Ten a year, please: the side plates of a rover arm's upper link. Two equal plates stand 76 mm apart with the elbow drive between them.

Datum: shoulder axis, x forward, y up, arm folded back. At the shoulder a hub with a 30 mm spigot is held by four M4 screws from outside, on the axes of a 39 mm circle. The elbow's 12 mm axle is at (-450, 30). The elbow drive's shaft is at (-392.9, 11.5); its 10.5 mm end-screw head stands 2 mm into the plate's space. The drive's foot, 8 mm thick and 56 long, ends against the plate, centred at (-392.9, -25.5), with M4 threads 10 mm and 4 mm dowels 20 mm either side. Cross pillars with M4 threads sit at (-187, 12) and (-282, 8).

Folded, the plate lies above a bar whose top is at y -36. Each plate takes up to 20 N m at the shoulder. Outdoor use.

What matters here is the distance between the elbow axle and the drive's shaft, since gears mesh across it. So after laser cutting, the 30 and 12 mm holes are bored, and the foot's dowel holes are reamed in a jig that sits in those two.

The plate is 4 mm 6061, a slim bar about 44 mm deep that widens to 60 round the hub. Two windows 20 mm high lighten it. At a window, 20 N m gives 20,000 × 22 / 25,700 = 17 MPa, so there is strength to spare.

Near the elbow a tapered tab reaches down to y -32.5 to hold the foot's screws and dowels, and still clears the bar by 3.5 mm. A 22 mm hole gives the shaft's screw head room. The hub's four M4 threads are cut in the plate itself, as its screws come from outside. The plate is flat and has no countersinks, so one shape serves both sides.

CAD program (CadQuery, mm):

```python
"""Upper arm plate."""

import math
import cadquery as cq

CLEAR = {2: 2.4, 3: 3.4, 4: 4.5, 5: 5.5, 6: 6.6}
DOWEL = dict(d=4, press=3.98, slip=4.02, slot=4.1, travel=0.5)  # ISO 2338 pins, m6; this plate's holes are reamed to the slip size
BEARING = {"6806": (30, 42, 7), "6804": (20, 32, 7), "6002": (15, 32, 9), "6801": (12, 21, 5), "608": (8, 22, 7), "7901": (12, 24, 6), "HK2010": (20, 26, 10), "HK1210": (12, 16, 10)}
HULL_TOP = 207
HUB = dict(d=48, flange=4, spigot=30, circle=39)
ARM_BOX = dict(foot=33)
BASE_T = 6
SHOULDER = (162, HULL_TOP + BASE_T + ARM_BOX["foot"])
ELBOW = (-288, 276)
UPPER_T = 4
UPPER_R = 22
SHOULDER_R = 30
ELBOW_R = 24
UPPER_PILLARS = [(-25, 258), (-120, 254)]
UPPER_WINDOWS = [(-95, -45), (0, 115)]
ELBOW_SPUR = dict(m=1.25, pinion=40, gear=56, face=8, backlash=0.1, bore=19, circle=32, holes=12, hole_circle=45, drop=18)
ELBOW_CENTRES = ELBOW_SPUR["m"] * (ELBOW_SPUR["pinion"] + ELBOW_SPUR["gear"]) / 2
PINION = (ELBOW[0] + ELBOW_CENTRES * math.cos(math.radians(ELBOW_SPUR["drop"])), ELBOW[1] - ELBOW_CENTRES * math.sin(math.radians(ELBOW_SPUR["drop"])))
FOOT_T = 8
FOOT_L = 56
FOOT_SCREW_X = 10
FOOT_DOWEL_X = 20


def polar(r, degrees, about=(0, 0)):
    return (about[0] + r * math.cos(math.radians(degrees)), about[1] + r * math.sin(math.radians(degrees)))


def less(points, origin):
    return [(x - origin[0], y - origin[1]) for x, y in points]


def teardrop(a, ra, b, rb):
    """Two circles and their outer tangents."""
    way, spread = math.degrees(math.atan2(b[1] - a[1], b[0] - a[0])), math.degrees(math.acos((ra - rb) / math.dist(a, b)))
    a0, a1, b0, b1 = polar(ra, way + spread, a), polar(ra, way - spread, a), polar(rb, way + spread, b), polar(rb, way - spread, b)
    return (
        cq.Workplane("XY")
        .moveTo(*a0)
        .threePointArc(polar(ra, way + 180, a), a1)
        .lineTo(*b1)
        .threePointArc(polar(rb, way, b), b0)
        .close()
    )


FOOT_Z = PINION[1] - ARM_BOX["foot"] - FOOT_T / 2
FOOT_SCREWS, FOOT_DOWELS = ([(PINION[0] + s * x, FOOT_Z) for s in (1, -1)] for x in (FOOT_SCREW_X, FOOT_DOWEL_X))  # the dowels set the elbow gears' centres

elbow, pinion = less([ELBOW, PINION], SHOULDER)
slope = elbow[1] / elbow[0]

# the foot's tab, widening upwards into the arm
tab_y, tab_h, tab_top = FOOT_Z - SHOULDER[1] - FOOT_T / 2 - 3, 44, (FOOT_L + 54) / 2
tab_bottom = tab_top - tab_h / math.tan(math.radians(55))
tab = (
    cq.Workplane("XY")
    .polyline([
        (pinion[0] - tab_bottom, tab_y),
        (pinion[0] + tab_bottom, tab_y),
        (pinion[0] + tab_top, tab_y + tab_h),
        (pinion[0] - tab_top, tab_y + tab_h),
    ])
    .close()
    .extrude(UPPER_T)
)

plate = (
    cq.Workplane("XY")
    .circle(SHOULDER_R)
    .extrude(UPPER_T)
    .union(teardrop((0, 0), UPPER_R, elbow, ELBOW_R).extrude(UPPER_T))
    .union(tab)
)
for x0, x1 in UPPER_WINDOWS:
    a, b = x0 - SHOULDER[0], x1 - SHOULDER[0]
    plate = plate.cut(teardrop((a + 10, slope * (a + 10)), 10, (b - 10, slope * (b - 10)), 10).extrude(UPPER_T))

result = (
    plate.faces(">Z").workplane(origin=(0, 0, UPPER_T))
    .pushPoints([(0, 0)]).hole(HUB["spigot"])
    .polarArray(HUB["circle"] / 2, 0, 360, 4).hole(4)
    .pushPoints([elbow]).hole(BEARING["6801"][0])
    .pushPoints([pinion]).hole(22)
    .pushPoints(less(UPPER_PILLARS + FOOT_SCREWS, SHOULDER)).hole(CLEAR[4])
    .pushPoints(less(FOOT_DOWELS, SHOULDER)).hole(DOWEL["slip"])
)
```
